- Closes the rear of a robot joint's motor, and holds the shaft's fixed bearing against the gear's thrust both ways.
- Datum: its rear face, z forward. A 94 mm brake bolts on there with three M4 screws on an 84 mm circle at 60°, 180° and 300°. The brake's 50 mm spigot reaches in to z = 3.
- Bearing 40 × 50 × 6, from z = 3 to 9.
- Motor housing: bore 115.04, outside 122, end face at z = 1. It has countersunk M4 holes in its side at 0°, 120° and 240°, at z = 6.
- The windings begin at z = 10.5.
- Three 3.2 mm motor leads, with their plug already on, must pass beside the brake at 280°.
- Heat from a driver arrives at the rear face and must go on into the housing.
- Brake torque 5 N m; 600 a year.

Heat has to cross this part, so it is 6061-T6. It is turned, with the bearing's seat cut while the jaws hold the finished spigot, so that the two are concentric.

It is 10 mm thick. A 115 mm spigot centres it in the housing, and a 1 mm rim at the rear stops it on the housing's end. The bearing's outer ring is bonded in a 50.04 mm seat. A 1 mm lip in front, open to 47 mm, and the brake's spigot behind shut it in, so thrust either way meets metal and not only the bond.

Three radial M4 threads hold the shield from outside, so no screw heads take room at the rear. The leads pass through an 8 mm hole that clears the brake by 0.75 mm. A 4 mm notch opens it to the rim, and the wires go in one by one with the plug left on.

CAD program (CadQuery, mm):

```python
"""End shield 40, in its joint module's frame: the rear face, which is the brief's datum, lies at z = -117."""

import math
import cadquery as cq

BOND = 0.04
WAVE_SPRING = 1
PITCH = {2: 0.4, 2.5: 0.45, 3: 0.5, 4: 0.7, 5: 0.8, 6: 1, 10: 1, 12: 1}  # M10 and M12 are fine

# z runs from the driver board to the output; z = 0 is the face that seats on the link.
cup = (103, 53, 16)  # flexspline: outside, length of the gear, width of the wave generator
boss = (61, 52, 8, 6, 6, 14)  # its boss: outside, screw circle, thickness, thread, z of its face, screws
body = 138  # the pilot that enters the link
motor = (115, 47, 5.5, 78, 122)  # stator outside, length, end turns, rotor outside, outside of the housing
ball = (40, 50, 6)  # rotor bearings: bore, outside, width
shaft_seal = (50, 4)  # outside, width
shield = (10, 4)  # thickness, thread of its radial screws
brake = (94, 17, 84, 4, 30)  # outside, length, screw circle, thread, length of the screws

ring_z = boss[4] - cup[1]  # rear face of the ring gear; the motor housing begins here
wall_z = ring_z - shaft_seal[1] - 1 - WAVE_SPRING - ball[2]  # inner face of the motor housing's front wall, which holds seal, wave spring and floating bearing
shield_z = wall_z - motor[1] - 1
fixed_z = shield_z - 1 - ball[2]  # rear face of the fixed bearing
brake_z = shield_z - shield[0]


def chamfered(outline):
    """The corners r, z of a turned outline; a third number breaks that corner by so much."""
    corners = []
    for k, (r, z, *size) in enumerate(outline):
        for other in (outline[k - 1], outline[(k + 1) % len(outline)]) if size else ():
            length = math.dist((r, z), other[:2])
            corners.append((r + (other[0] - r) * size[0] / length, z + (other[1] - z) * size[0] / length))
        corners += [] if size else [(r, z)]
    return corners


SHIELD_SCREW_TURNS = (0, 120, 240)
LEAD_TURN = 280


def outer_race(bore, outside):
    """Diameter of a shoulder that touches only a ball bearing's outer ring."""
    return round(bore + 0.7 * (outside - bore), 1)


def stock_length(least):
    """No 10 is stocked: at the bench it is taken for an 8 or a 12."""
    return min(length for length in (6, 8, 12, 16, 20, 25, 30, 35, 40) if length >= least)


shield_screw_z = shield_z - shield[0] / 2 + 1
# Where the countersunk heads lie, just under the housing's round face.
shield_screw_radius = (motor[4] if motor[4] < body - 2 else body) / 2 - 0.3


def end_shield_outline():
    """It holds the fixed bearing: the outer ring is bonded, between a lip in front and the brake's spigot behind."""
    spigot, rim, seat, race = motor[0] / 2, shield_screw_radius, (ball[1] + BOND) / 2, outer_race(*ball[:2]) / 2
    lip_z = fixed_z + ball[2]
    return [(seat, brake_z, 0.3), (rim, brake_z, 0.2), (rim, brake_z + 1), (spigot, brake_z + 1), (spigot, shield_z, 0.3),
            (race, shield_z), (race, lip_z), (seat, lip_z)]


shield_screw = stock_length(shield_screw_radius - motor[0] / 2 + 1.3 * shield[1])

# Radius at which the motor's leads leave through the end shield, and the hole's diameter.
lead_radius, lead_hole = (brake[0] + motor[0]) / 4 - 0.5, 8
# Width of the notch from that hole to the rim. The wires go in by it one by one, with their plug on.
lead_notch = 4


def shield_screw_hole():
    """A blind tapped hole that looks outward along x."""
    r, d = motor[0] / 2, shield[1]
    depth = shield_screw - shield_screw_radius + r + 1.5 * PITCH[d]
    drilled = depth + 2 * PITCH[d]  # depth of the full diameter that the drill leaves
    core = d - PITCH[d]
    above = 0.1  # how far a slanted or round face rises round the mouth
    return (
        cq.Workplane("XZ", origin=(r, 0, shield_screw_z))
        .polyline([(above, 0), (above, d / 2), (-depth, d / 2), (-depth, core / 2), (-drilled, core / 2), (-drilled, 0)])
        .close()
        .revolve(360, (0, 0, 0), (1, 0, 0))
    )


def make_end_shield():
    part = (
        cq.Workplane("XZ")
        .polyline(chamfered(end_shield_outline()))
        .close()
        .revolve(360, (0, 0, 0), (0, 1, 0))
    )

    screw_hole = shield_screw_hole()
    for turn in SHIELD_SCREW_TURNS:
        part = part.cut(screw_hole.rotate((0, 0, 0), (0, 0, 1), turn))

    brake_screws = (
        cq.Workplane("XY", origin=(0, 0, brake_z))
        .polarArray(brake[2] / 2, 60, 360, 3)
        .circle(brake[3] / 2)
        .extrude(shield[0])
    )
    leads = (
        cq.Workplane("XY", origin=(lead_radius, 0, brake_z))
        .circle(lead_hole / 2)
        .extrude(shield[0])
    )
    notch = (
        cq.Workplane("XY", origin=(lead_radius, 0, brake_z))
        .rect(motor[0] / 2, lead_notch, centered=(False, True))
        .extrude(shield[0])
    )
    return (
        part.cut(brake_screws)
        .cut(leads.rotate((0, 0, 0), (0, 0, 1), LEAD_TURN))
        .cut(notch.rotate((0, 0, 0), (0, 0, 1), LEAD_TURN))
    )


result = make_end_shield()
```
